A robot vacuum's right wheel is driven through a flat gear case, and this part closes the case's outboard side. Take the axle as x = y = 0 and depth from the case's motor face. The case's rim lies at 14 mm. Its inner edge runs round circles of radius 14.3 at the axle, 13.9 at (-15.2, 8.8), 10.8 at (-29.3, 16.9) and the motor near (-44.5, 13.4); the wall is about 1.5 thick. Three 2 mm gear pins at those first two points and (-36.4, 6.7) end at 16.5 deep, and their gears at 13.5. The axle's 6 × 9 × 4 bush sits at 12.4 to 16.4, within a 19.5 mm recess of its gear. At (16.8, -1), (-44, 26.8) and (-23.5, -9.5) the case has spigots 3.8 across and 0.7 high, bored for 2.2 mm screws. The bush presses with 40 N, a pin with 30 N. Chassis parts begin at 18.3. Grease inside, dust outside; 100,000 a year.

The lid holds the outer ends of four shafts, so position matters more than strength. I mould it in PC-ABS as a 2 mm plate that follows the case, with round ears at the screws. Three counterbores of 3.95 mm drop over the case's spigots and locate it before the screws pull it down.

The pins stand in blind holes of 2.08 mm, with a 0.5 mm chamfer so that all three find their way in together. Bosses of 4.6 mm on both faces give each pin 2.35 mm of support beyond the chamfer; 30 N over 2 × 2.35 mm is about 6 MPa. The holes stay closed, so grease stays in.

The bush is pressed into a boss 12.2 mm across, bored 0.03 mm under its size and without draft; the core is polished lengthwise, so that these 4 mm still draw. With a bush of just 9 mm, that keeps the boss stretched by 0.03 / 8.97, about 0.3%, at every depth. But stock sintered bushes are made up to about 0.04 mm over size for their press fit, and a bore may be moulded 0.02 mm smaller; together they make it 0.09 / 8.95, about 1.0%. A drafted bore 0.06 mm under size would then reach 0.155 / 8.885, about 1.7%, at the blind end. PC-ABS can crack in many oils at 1.0% too, so I call for a grease and a bush oil of PAO types that their makers clear for PC-ABS at that strain. The light press is enough: the 40 N act at a radius of 4.5 mm in the seat and 3 mm at the axle, so at equal friction the seat holds the bush half as hard again as the axle drags it round. The boss reaches 1.6 mm into the case, inside the gear's recess, and 1.7 mm outward. Its highest point is at 17.7 mm, 0.6 mm clear of the chassis. All of it draws straight, in a two-plate mould.

The model, in CadQuery:

```python
"""Right gear case lid. It is drawn with depth along +z and mirrored at the end, so that in the result depth runs toward -z."""

import math
import cadquery as cq

DRAFT = 0.6
SMALL_CLEAR = 2.6
LEAD_IN = 0.3  # at the mouths of bores and seats
CASE_W = 16
PIN_D = 2
CASE_SCREWS = [(16.8, -1), (-44, 26.8), (-23.5, -9.5)]
WHEEL_STAGES = [(0.8, 12, 32, 150), (0.6, 12, 42, 150), (0.5, 12, 38, 235), (0.5, 14, 28, 140)]
GEAR_Z = 2.5
GEAR_L = 11
FACE_370 = (2, 6.4, 1.6, 3, 17)


def polar(r, angle, about=(0, 0)):
    return about[0] + r * math.cos(math.radians(angle)), about[1] + r * math.sin(math.radians(angle))


def train(stages):
    """Centre of each shaft, from the output back to the motor."""
    shafts = [(0, 0)]
    for module, pinion, wheel, way in stages:
        shafts.append(polar(module * (pinion + wheel) / 2, way, shafts[-1]))
    return shafts


WHEEL_TRAIN = train(WHEEL_STAGES)
WHEEL_MOTOR_ANGLE = 70


def wrap(z, *circles):
    """The outline at height z of a band drawn anticlockwise round circles (x, y, r)."""
    runs = []
    for a, b in zip(circles, (*circles[1:], circles[0])):
        out = math.degrees(math.atan2(b[1] - a[1], b[0] - a[0]) - math.acos((a[2] - b[2]) / math.dist(a[:2], b[:2])))
        runs.append((b, out))
    band = cq.Workplane("XY", origin=(0, 0, z)).moveTo(*polar(circles[0][2], runs[0][1], circles[0]))
    for (b, out), (_, on) in zip(runs, (*runs[1:], runs[0])):
        band = band.lineTo(*polar(b[2], out, b))
        band = band.threePointArc(polar(b[2], out + (on - out) % 360 / 2, b), polar(b[2], on, b))
    return band.close()


def bores(points, d, z0, z1):
    return cq.Workplane("XY", origin=(0, 0, z0)).pushPoints(points).circle(d / 2).extrude(z1 - z0)


def lead_in_bores(points, d, z0, z1, mouth_d, size):
    """Bores from z0 up to z1, with a 45 degree chamfer that is mouth_d across at z0."""
    r, mouth_r = d / 2, mouth_d / 2 + size
    bore = (
        cq.Workplane("XZ")
        .polyline([(0, z0), (mouth_r, z0), (r, z0 + mouth_r - r), (r, z1), (0, z1)])
        .close()
        .revolve(360, (0, 0, 0), (0, 1, 0))
        .val()
    )
    return cq.Workplane("XY").pushPoints(points).eachpoint(lambda loc: bore.moved(loc))


LID_Z = CASE_W - 2
PIN_Z = 0.5
BUSH = (6, 9, 4)
BUSH_Z = CASE_W + 0.4 - BUSH[2]


def motor_screws(centre, angle, face=FACE_370):
    return [polar(s * face[4] / 2, angle, centre) for s in (1, -1)]


def wheel_case_plan(grow, z):
    axle, third, second, _, motor = WHEEL_TRAIN
    upper, lower = motor_screws(motor, WHEEL_MOTOR_ANGLE)
    return wrap(z, *[(*at, r + grow) for at, r in ((axle, 14.3), (third, 13.9), (second, 10.8), (upper, 3.5), (motor, 5.3), (lower, 3.5))])


pins = WHEEL_TRAIN[1:-1]
pin_mouth = GEAR_Z + GEAR_L + 0.15

part = (
    wheel_case_plan(1.8, LID_Z)
    .extrude(CASE_W - LID_Z)
    .union(bores(CASE_SCREWS, 5.6, LID_Z, CASE_W))
    .union(bores(pins, 4.6, pin_mouth, CASE_W + PIN_Z + 0.9))
    .cut(lead_in_bores(pins, PIN_D + 0.08, pin_mouth, CASE_W + PIN_Z + 0.2, PIN_D + 0.08, 0.5))
    .cut(bores(CASE_SCREWS, SMALL_CLEAR, LID_Z, CASE_W))
    .cut(bores(CASE_SCREWS, 3.95, LID_Z, LID_Z + 0.8))
)

# Round posts for the bush, true to size at their free ends
post_r = (BUSH[1] + 3.2) / 2
outer_post = cq.Workplane("YX", origin=(0, 0, CASE_W + 1.7)).circle(post_r).extrude(2.7, taper=-DRAFT)
inner_post = cq.Workplane("XY", origin=(0, 0, BUSH_Z)).circle(post_r).extrude(CASE_W - 1 - BUSH_Z, taper=-DRAFT)
part = part.union(outer_post).union(inner_post)

# The bush's seat is straight and a light press, to keep the strain low beside oil and grease
part = part.cut(lead_in_bores([(0, 0)], BUSH[1] - 0.03, BUSH_Z, BUSH_Z + BUSH[2], BUSH[1], LEAD_IN))

result = part.mirror("XY")
```
